- Output gear and shaft of a small gearbox that turns a floor robot's side brush at 150 rpm; 0.02 N m rated, 0.04 N m when hair jams it.
- Datum: the shaft's own axis; w down from the motor's face.
- Driving pinion: 12 teeth, module 0.6, 20°, profile shift +0.3, 13.2 from this axis, w 8.2 to 12.2. Ratio wanted: 8 to 3.
- Inside the case: a fixed post on the axis, 3.1 across at its tip, ends at w 12.2. A fixed rib beside it, 1 to 8 from the axis, ends at w 8.3 and stops the gear when a brush is pushed on. The cover's inner wall is at w 12.4.
- Cover bearing: a plain hole in the cover's nylon, which has 30% glass fibre (PA6-GF30); 8.03 at its narrow outer end, w 19.1.
- Brush: square socket 5.5 wide from w 19.5 to 28.8. Two opposite spring beads stand 0.4 into it at w 20.9. Users push the brush on at any quarter turn and pull it off by hand.
- Dust, hair and some damp; no regreasing.
- 300,000 a year.

Gear, journal and brush drive can be one acetal moulding, which runs dry against the plastic bearing and leaves no joint to slip. The bearing's glass fibre wears acetal faster than unfilled nylon would, but at the rated torque the teeth load the shaft with only about 2 N, and the journal slides at 0.06 m/s.

The ratio gives 32 teeth at module 0.6, with the opposite profile shift to the pinion's so that the centre distance holds. The face runs from w 8.5 to 12.2, 0.2 mm clear of the rib and of the cover's wall. The journal is 7.86 mm across, 0.17 mm under the bearing's narrow end. A 3.4 mm bore runs over the fixed post, so the shaft is steadied inside the gear as well as in the bearing.

Below the journal a 5.4 mm square drives the socket. All four faces have a groove 0.55 mm deep at w 20.9. The beads press in by about 0.34 mm, so they seat freely whichever way the brush goes on. Two slides form the grooves.

A 2 mm core hole continues into the square and leaves walls of about 1.7 mm, or 1.2 mm at the grooves, which limits sink marks. The square ends at w 28.4, short of the socket's end.

The part in FreeCAD (millimetres):

```python
"""Brush gear. z is the brief's w, from the motor's face, so the brush's end is up here."""

import math

import FreeCAD as App
import Part
from FreeCAD import Vector

COARSE = 0.6
SHIFT = 0.3
BACKLASH = 0.12
BRUSH_Z = 32
OUTPUT_W = (8.5, 12.2)
SHAFT_D = 8
JOURNAL_D = SHAFT_D - 0.14
HUB_Z = (5.2, 7.5, 9.8, 14.5)  # the brush's heights above the floor: underside, arms' middle, arms' top, top
BRUSH_BOX_Z = 34  # height of the motor's face above the floor
DRIVE_SQUARE = 5.4
BRUSH_PIVOT = 3.1  # post that steadies the brush gear
BEAD_Z = 13.1  # height of the brush's beads above the floor


def patch(size, radius, z):
    """The outline of a rounded square about the axis, at height z."""
    c = size / 2 - radius
    middles = [(c, c), (-c, c), (-c, -c), (c, -c)]
    arcs = [Part.makeCircle(radius, Vector(x, y, z), Vector(0, 0, 1), 90 * k, 90 * k + 90)
            for k, (x, y) in enumerate(middles)]
    edges = []
    for k, arc in enumerate(arcs):
        following = arcs[(k + 1) % 4]
        edges += [arc, Part.makeLine(arc.Vertexes[-1].Point, following.Vertexes[0].Point)]
    return Part.Wire(edges)


def taper(z0, z1, angle):
    return 2 * abs(z1 - z0) * math.tan(math.radians(angle))


def drafted(size, radius, z0, z1, angle):
    """A rounded square extruded from z0 to z1, narrowing on the way by the draft angle."""
    narrowing = taper(z0, z1, angle)
    return Part.makeLoft([patch(size, radius, z0), patch(size - narrowing, radius - narrowing / 2, z1)], True, True)


def cored(d, z0, z1):
    """A drafted hole that is d across at its mouth, z0."""
    return Part.makeCone(d / 2, (d - taper(z0, z1, 0.5)) / 2, z1 - z0, Vector(0, 0, z0))


def teeth(count, module):
    """Involute spur teeth, 20 degrees. The wheel has a gap on -x."""
    pressure, pitch_r, shift = math.radians(20), module * count / 2, -SHIFT
    base, tip, root = pitch_r * math.cos(pressure), pitch_r + module * (0.95 + shift), pitch_r - module * (1.25 - shift)
    involute = lambda a: math.tan(a) - a
    thick = (math.pi / 2 + 2 * shift * math.tan(pressure)) / count - BACKLASH / 2 / pitch_r
    half = lambda r: thick + involute(pressure) - involute(math.acos(min(base / r, 1)))
    polar = lambda r, a: Vector(r * math.cos(a), r * math.sin(a), 0)
    step, flank, edges = 2 * math.pi / count, (root, (root + 2 * tip) / 3, tip), []
    for k in range(count):
        middle = k * step + math.pi + step / 2
        up, down = [[polar(r, middle + side * half(r)) for r in flank] for side in (-1, 1)]
        edges += [Part.Arc(*up).toShape(), Part.makeLine(up[2], down[2]), Part.Arc(*down[::-1]).toShape(),
                  Part.makeLine(down[0], polar(root, middle + step - half(root)))]
    return Part.Face(Part.Wire(edges))


BEAD_W = BRUSH_BOX_Z - BEAD_Z


def click_grooves():
    """A groove in each face of the brush shaft, so that the brush's beads click in whichever way it goes on."""
    x = DRIVE_SQUARE / 2
    corners = [(x - 0.55, BEAD_W - 0.4), (x + 0.1, BEAD_W - 1), (x + 1, BEAD_W - 1),
               (x + 1, BEAD_W + 1), (x + 0.1, BEAD_W + 1), (x - 0.55, BEAD_W + 0.4)]
    points = [Vector(px, -4, pz) for px, pz in corners]
    groove = Part.Face(Part.makePolygon(points + points[:1]))
    solid = groove.extrude(Vector(0, 8, 0))
    return [solid.rotated(Vector(0, 0, 0), Vector(0, 0, 1), turn) for turn in range(0, 360, 90)]


def make_brush_gear():
    shoulder, end = BRUSH_BOX_Z - HUB_Z[3], BRUSH_BOX_Z - HUB_Z[0] - 0.4
    wheel = teeth(BRUSH_Z, COARSE).translated(Vector(0, 0, OUTPUT_W[0])).extrude(Vector(0, 0, OUTPUT_W[1] - OUTPUT_W[0]))
    journal = Part.makeCylinder(JOURNAL_D / 2, shoulder - OUTPUT_W[1], Vector(0, 0, OUTPUT_W[1]))
    square = drafted(DRIVE_SQUARE, 0.6, shoulder, end, 0.5)
    gear = wheel.fuse([journal, square]).removeSplitter()
    holes = [cored(BRUSH_PIVOT + 0.3, OUTPUT_W[0], shoulder - 1.6), cored(2, shoulder - 2, end - 1.4)]
    return gear.cut(holes + click_grooves()).removeSplitter()


result = make_brush_gear()
Part.show(result)
```
